A vertical ball screw hangs in two angular contact bearings, 12 x 28 x 8 mm, whose outer rings stand 0.4 mm proud of their housing; this part holds those rings down against an axial force of up to 400 N. The housing's top is 50 mm wide and reaches 20 mm in front of the screw's axis and 26 mm behind, with four M3 threads on a 26 mm square about that axis. A lock nut 17 mm across flats turns in the middle, the outer rings' flat faces start at 23.2 mm diameter, and a pulley turns 14 mm above them. 200 a year.

Only the outer ring may be touched, while the nut and inner ring turn freely. A flat plate with a 24 mm hole does both: it bears on the ring from 24 to 28 mm diameter, and the nut, 19.6 mm over its corners, turns inside with about 2 mm to spare.

I laser it from 4 mm S235, 40 x 38 mm with 4 mm corner radii, so it stays within the housing's top and leaves 10 mm below the pulley. It needs no bend and no machining.

The plate rests on the proud ring and never on the housing, so the four M3 screws put their whole pull into the bearings, even when the rings vary a little in width. 400 N is 100 N a screw. Each screw is 18.4 mm from the axis, only about 4 mm outside the ring's edge, so 4 mm of steel hardly bends. It is small enough to tumble, and zinc plating keeps off rust.

The part in FreeCAD (millimetres):

```python
"""Bearing retainer."""

import FreeCAD as App
import Part
from FreeCAD import Vector

CLEARANCE = {3: 3.4, 4: 4.5, 5: 5.5, 6: 6.6, 8: 9, 10: 11}  # ISO 273 medium


def both(half):
    return (-half, half)


def corners(a, b, z=0):
    return [Vector(x, y, z) for x in both(a / 2) for y in both(b / 2)]


RETAINER, NIP = (40, 38, 4), 0.4  # the outer rings stand proud by the nip, so that the retainer clamps them


def rounded(x, y, z, radius):
    """A box between limits, its edges along z rounded."""
    box = Part.makeBox(x[1] - x[0], y[1] - y[0], z[1] - z[0], Vector(x[0], y[0], z[0]))
    upright = [e for e in box.Edges if abs(e.tangentAt(e.FirstParameter).z) > 0.99]
    return box.makeFillet(radius, upright)


w, d, t = RETAINER
retainer = rounded(both(w / 2), both(d / 2), (0, t), 4)
hole = Part.makeCylinder(24 / 2, t)
screws = [Part.makeCylinder(CLEARANCE[3] / 2, t + NIP, point) for point in corners(26, 26, -NIP)]
retainer = retainer.cut([hole] + screws)

result = retainer
Part.show(result)
```
